- Seals the end of a removable sheet-like cover against a flat end plate, to keep dust out of laser optics and stray light in.
- Datum: the middle of the housing's underside.
- Cover end: an upside-down U with 2 mm walls, from 36 mm height upwards. Outside it is 105 mm wide up to 103 mm, then narrows to 82 mm at 112 and 74 mm at 124, with 7 mm corner radii.
- Cover's foot: a 3 mm thick ledge runs inward over the housing's side walls to a skirt, which hangs inside them down to 16 mm height. These walls are 10 mm thick, end at 36 mm height and butt against the plate.
- Gap between cover and plate: 1.4 mm.
- The cover is lifted straight up for service and put back.
- Room: nothing beyond the cover's outline; the plate's middle must stay open for cables.
- Two per machine, 60 a year.

A 1.4 mm gap and a cover that comes off again call for something soft that stays on the plate. Closed-cell foam with an adhesive back does both. It is black, as pale foam lets light through. At 2 mm thick it is squeezed by 0.6 mm, or 30 %, so it takes up small errors in the cover's length.

The same 0.6 mm stands in the cover's way at each end, both when it is lifted and when it is put back: the edges of its foot catch the foam and rub along it, which can peel or tear it. So a smooth polyester sheet, 0.2 mm thick, is held over each gasket both times; two go with every machine. It is cut out like the gasket and open at the bottom, but its legs are 15 mm wide, which leaves 75 mm between them for the cables, and run straight up, so that the sheet is 105 mm wide right to its upper end. The foot reaches 14.2 mm in from the cover's outside, and on its way up it would catch 6 mm legs, and the foam, from below at the shoulders. On its way down it passes outside the plate's narrower top, and would catch a sheet with sloped shoulders, and the foam, from above.

Before lifting, the sheet is slid down between cover and foam while the cover, with its screws out, is pushed towards the other end. Its upper end stands above the plate, and is bent outwards over it across the sheet's full width and taped down. So the cover can't drag the sheet along, and is led in when it comes back. Once the cover is down, it is pushed towards the other end again and the sheet is pulled out upwards. The model below shows the gasket alone, without this sheet.

The strip follows the cover's outside shape and is 6 mm wide. The 2 mm wall presses on its outermost 2 mm. Where a cover sits slightly off inward, the remaining 4 mm allows for it; on the other side the wall moves off the strip, and a cover 0.5 mm off still presses there with 1.5 mm.

It is open at the bottom and starts at 36 mm height, on top of the housing's side walls, so the cables' way through the middle stays free. Below that, the walls themselves meet the plate. Laser cutting follows the sloped shoulders without a tool, which suits 60 pieces a year. One shape fits both ends.

The part in FreeCAD (millimetres):

```python
"""Cover gasket. Shuts dust out and light in, between an end of the cover and its plate.
Black closed-cell foam with an adhesive back; a plastic sheet covers it whenever the cover is lifted or put back.

Drawn lying flat: y is the height above the housing's underside, z the thickness."""

import math
import FreeCAD as App
import Part
from FreeCAD import Vector

HOUSING_W = 105
BASE_H = 36
HOOD_SHOULDER = [(HOUSING_W / 2, 103), (41, 112), (37, 124)]
GASKET_T = 2
GASKET_W = 6


def both_sides(half):
    return [*half, *((-x, y) for x, y in reversed(half))]


def housing_outline(radius=7):
    # The bottom corners stay sharp: the gasket ends well above them.
    points = [Vector(x, y, 0) for x, y in both_sides([(HOUSING_W / 2, 0), *HOOD_SHOULDER])]
    edges = []
    start = points[0]
    for before, corner, after in zip(points, points[1:], points[2:]):
        u = (before - corner).normalize()
        v = (after - corner).normalize()
        half_angle = u.getAngle(v) / 2
        setback = radius / math.tan(half_angle)
        arc_start = corner + u * setback
        arc_end = corner + v * setback
        arc_mid = corner + (u + v).normalize() * (radius / math.sin(half_angle) - radius)
        edges.append(Part.LineSegment(start, arc_start).toShape())
        edges.append(Part.Arc(arc_start, arc_mid, arc_end).toShape())
        start = arc_end
    edges.append(Part.LineSegment(start, points[-1]).toShape())
    edges.append(Part.LineSegment(points[-1], points[0]).toShape())
    return Part.Face(Part.Wire(edges))


outline = housing_outline()
opening = outline.makeOffset2D(-GASKET_W)
thickness = Vector(0, 0, GASKET_T)

gasket = outline.extrude(thickness).cut(opening.extrude(thickness))
gasket = gasket.cut(Part.makeBox(2 * HOUSING_W, 2 * BASE_H, 3 * GASKET_T, Vector(-HOUSING_W, -BASE_H, -GASKET_T)))

result = gasket.removeSplitter()
Part.show(result)
```
